This is the back frame of a load-carrying exoskeleton; five are needed a year. Heights are from the shoulder axis, which lies 56 mm behind the frame's rear face.
- Shoulder blocks bolt to the rear face: M8 at 78 and 152 mm each side of the middle, ±26 high.
- Cylinder clevises: pins 112 mm out, 309 down, 23.5 behind the rear face. Each has a 16 mm spigot 3.5 above its pin, and M6 threads ±15 beside it, 7 below and 14 above. Each takes 5.4 kN downward at full reach.
- A crank swings at each shoulder, 112 mm out, 46 wide, 73 in radius.
- A cylinder stands between each clevis and its crank. Its barrel is 32 mm wide at the upper end, which leans up to 9 mm ahead of the rear face as the arm rises.
- Pelvis, behind the foot: M8 at ±32, 352 and 410 down.
- Force sensor, 75 mm across, in front at 150 down; its seat is 12 mm ahead of the rear face. A floating back plate lies 33 mm ahead of the rear face.
- Lifting eye plate on top, 96 up.
- Each arm carries 300 N, 632 mm ahead of the rear face.
- Electronics and covers also mount here.

The cylinders push up behind the frame while the load pulls down in front, so both bend it the same way. About its mid-depth that is 600 N × 0.62 m plus 10.8 kN × 36 mm, some 760 N·m at the clevises.

A plain 12 mm plate, with some 200 mm of width left between its windows, would bend by about 5° between shoulder and clevis, so I mill the frame from 25 mm 7075 plate and leave two ribs on the front. Just under the shoulder blocks they are 29 mm wide each and see about 110 MPa. Lower down they widen to 46 mm and join in a thick neck at the pelvis.

The ribs stand 80 mm apart, which clears the sensor, and end 8 mm behind the back plate. At the shoulders they step inward past the M8 heads. Two long windows let the cranks swing 17 mm ahead of the rear face, and the barrels below them lean 9 mm ahead of it. The pelvis screws are counterbored, so nothing touches the floating plate. A 16 mm spigot hole takes each clevis's thrust, and dowels locate blocks and pelvis.

CAD program (FreeCAD, mm):

```python
"""Spine. Two ribs on its front run from above the shoulder blocks down into the thick neck, and carry the arms' moment.

z counts up from the floor and y toward the rear: the shoulder axis is at y 205, z 1350, and the frame's rear face at y 149.
"""

import FreeCAD as App
import Part
from FreeCAD import Vector
import math


def cosd(angle):
    return math.cos(math.radians(angle))


Y, Z = Vector(0, 1, 0), Vector(0, 0, 1)
SIDES = (1, -1)  # the wearer's left is +x
SHOULDER_Z = 1350
PITCH = {3: 0.5, 4: 0.7, 5: 0.8, 6: 1, 8: 1.25, 10: 1.5}
CLEARANCE = {3: 3.4, 4: 4.5, 5: 5.5, 6: 6.6, 8: 9}
CAP_HEAD = {3: (5.5, 2.5), 4: (7, 3), 5: (8.5, 4), 6: (10, 5), 8: (13, 6)}  # ISO 4762: head, key
LEAD_IN = 0.5
DOWEL_D = 6
DOWEL_DEPTH = 8

BASE_ANGLE = 6
SHOULDER_RAM_X = 112
SPINE_FRONT = 137
SPINE_REAR = 149
SPINE_TOP = 1446
SPINE_HALF = [(45, 925, 8), (45, 1005, 20), (116, 1012, 20), (166, 1066, 12), (166, 1420, 12), (140, SPINE_TOP, 12)]
RIB_FRONT, RIB_HALF_PLAN = 124, [(86, 920), (86, 1286), (69, 1308, 20), (69, 1404, 6), (40, 1404, 6), (40, 1062, 11)]
RAM_WINDOW = (86, 138, 1095, 1428)
PELVIS_GRIP = 16
PELVIS_SCREWS = [(x, z) for x in (-32, 32) for z in (940, 998)]  # sunk, so that the back plate floats on its sensor
PELVIS_DOWELS = [(x, 969) for x in (-32, 32)]
BLOCK_SCREWS = [(x, SHOULDER_Z + z) for x in (78, 152) for z in (-26, 26)]
BLOCK_DOWELS = [(x, SHOULDER_Z) for x in (78, 152)]
CLEVIS_Z = SHOULDER_Z - 311 * cosd(BASE_ANGLE)
CLEVIS_SCREWS = [(SHOULDER_RAM_X + x, CLEVIS_Z + z) for x in (-15, 15) for z in (-7, 14)]
CLEVIS_SPIGOT_D = 16
CLEVIS_SPIGOT_Z = 3.5
EYE_PLATE_T = 12
EYE_SCREW_LENGTH = 25
EYE_SCREWS = [(x, 143, SPINE_TOP) for x in (-30, 30)]
BACK_SENSOR_Z = 1200
BACK_SENSOR_SCREWS = [(x, BACK_SENSOR_Z + z) for x, z in ((-28, 0), (28, 0), (0, 28), (0, -28))]
BOARD_Z = 1388
BOARD_HOLES = [(x, z) for x in (-47, 47) for z in (-37, 37)]
UNITS = {"Gait computer": (0, 1290, 112, 64, 38), "Safety relay": (-36, 1112, 45, 70, 42), "Backup supply": (30, 1112, 62, 70, 42)}  # x, z, width, height, depth
UNIT_EAR = 6
PILLARS = [(156, 1090), (156, 1142), (156, 1285), (150, 1408)]
COLLAR_SCREWS = [(152, 1236), (152, 1422)]
WING_SCREWS = [(150, 1116), (150, 1178)]


def outline(corners, y):
    """A polygon through (u, v) or, with a rounded corner, (u, v, radius)."""
    points, arcs = [Vector(c[0], y, c[1]) for c in corners], []
    for k, corner in enumerate(corners):
        here, radius = points[k], corner[2] if len(corner) > 2 else 0
        if not radius:
            arcs.append((here, here, here))
            continue
        back = (points[k - 1] - here).normalize()
        on = (points[(k + 1) % len(points)] - here).normalize()
        half = math.acos(max(-1, back.dot(on))) / 2
        middle = here + (back + on).normalize() * (radius / math.sin(half) - radius)
        arcs.append((here + back * (radius / math.tan(half)), middle, here + on * (radius / math.tan(half))))
    edges = []
    for (start, middle, end), following in zip(arcs, arcs[1:] + arcs[:1]):
        if (end - start).Length > 1e-6:
            edges.append(Part.Arc(start, middle, end).toShape())
        if (following[0] - end).Length > 1e-6:
            edges.append(Part.LineSegment(end, following[0]).toShape())
    return Part.Face(Part.Wire(edges))


def rect(u0, u1, v0, v1, radius=0):
    return [(u0, v0, radius), (u1, v0, radius), (u1, v1, radius), (u0, v1, radius)]


def centred(width, height, radius=0, u=0, v=0):
    return rect(u - width / 2, u + width / 2, v - height / 2, v + height / 2, radius)


def both_sides(half):
    """The corners of a symmetric outline, from those of its +u side."""
    return half + [(-c[0], *c[1:]) for c in reversed(half)]


def slab(start, end, corners):
    """Extrudes an outline in x, z along y."""
    return outline(corners, start).extrude(Y * (end - start))


def hole(at, way, *steps, point=False):
    """A stepped hole, (diameter, depth) by (diameter, depth), into the face that looks toward its way."""
    at, top, solids = Vector(*at), 0, []
    for d, depth in steps:
        solids.append(Part.makeCylinder(d / 2, depth - top, at - way * top, -way))
        top = depth
    if point:
        radius = steps[-1][0] / 2
        solids.append(Part.makeCone(radius, 0, radius / math.tan(math.radians(59)), at - way * top, -way))
    return solids


def tapped(at, way, d, depth):
    """Thread and tapping drill."""
    return hole(at, way, (d, depth), (d - PITCH[d], depth + 2 * PITCH[d]), point=True)


def through(spots, d):
    """Holes through the plate at (x, z)."""
    return [Part.makeCylinder(d / 2, thickness, Vector(x, SPINE_FRONT, z), Y) for x, z in spots]


thickness = SPINE_REAR - SPINE_FRONT
plate = slab(SPINE_FRONT, SPINE_REAR, both_sides(SPINE_HALF))
ribs = slab(RIB_FRONT, SPINE_FRONT, both_sides(SPINE_HALF)).common(slab(RIB_FRONT, SPINE_FRONT, both_sides(RIB_HALF_PLAN)))
body = plate.fuse(ribs).removeSplitter()

windows = []
for width, height, z in ((68, 62, BOARD_Z), (68, 52, 1290), (68, 58, 1112), (60, 26, 1040), (36, 56, 970)):  # lightening windows
    windows.append(slab(RIB_FRONT, SPINE_REAR, centred(width, height, 11, 0, z)))
for sign in SIDES:
    u0, u1 = sorted((sign * RAM_WINDOW[0], sign * RAM_WINDOW[1]))
    windows.append(slab(SPINE_FRONT, SPINE_REAR, rect(u0, u1, *RAM_WINDOW[2:], 11)))
body = body.cut(windows).removeSplitter()

holes = []
neck = SPINE_REAR - RIB_FRONT
for x, z in PELVIS_SCREWS:
    holes += hole((x, RIB_FRONT, z), -Y, (CAP_HEAD[8][0] + 1, neck - PELVIS_GRIP), (CLEARANCE[8], neck))
holes += through(BACK_SENSOR_SCREWS, CLEARANCE[6])
dowels = list(PELVIS_DOWELS)
for sign in SIDES:
    holes += through([(sign * x, z) for x, z in PILLARS + CLEVIS_SCREWS], CLEARANCE[6])
    holes += through([(sign * x, z) for x, z in BLOCK_SCREWS], CLEARANCE[8])
    spigot = (sign * SHOULDER_RAM_X, CLEVIS_Z + CLEVIS_SPIGOT_Z)
    holes += through([spigot], CLEVIS_SPIGOT_D)
    holes.append(Part.makeCone(CLEVIS_SPIGOT_D / 2 + LEAD_IN, CLEVIS_SPIGOT_D / 2, LEAD_IN, Vector(spigot[0], SPINE_REAR, spigot[1]), -Y))
    dowels += [(sign * x, z) for x, z in BLOCK_DOWELS]
    holes += through([(sign * x, z) for x, z in COLLAR_SCREWS + WING_SCREWS], 4)
for x, z in dowels:  # each has a floor, so that no pin can walk out
    holes += hole((x, SPINE_REAR, z), Y, (DOWEL_D, DOWEL_DEPTH + 0.4), (DOWEL_D - 0.2, DOWEL_DEPTH + 1.2), point=True)
for x, z in BOARD_HOLES:
    holes += tapped((x, SPINE_REAR, BOARD_Z + z), Y, 3, 7)
for x, z, _, height, _ in UNITS.values():
    holes += through([(x, z + k * (height / 2 + UNIT_EAR)) for k in (-1, 1)], 4)
for at in EYE_SCREWS:
    holes += tapped(at, Z, 6, EYE_SCREW_LENGTH - EYE_PLATE_T + 2 * PITCH[6])

result = body.cut(holes)
Part.show(result)
```
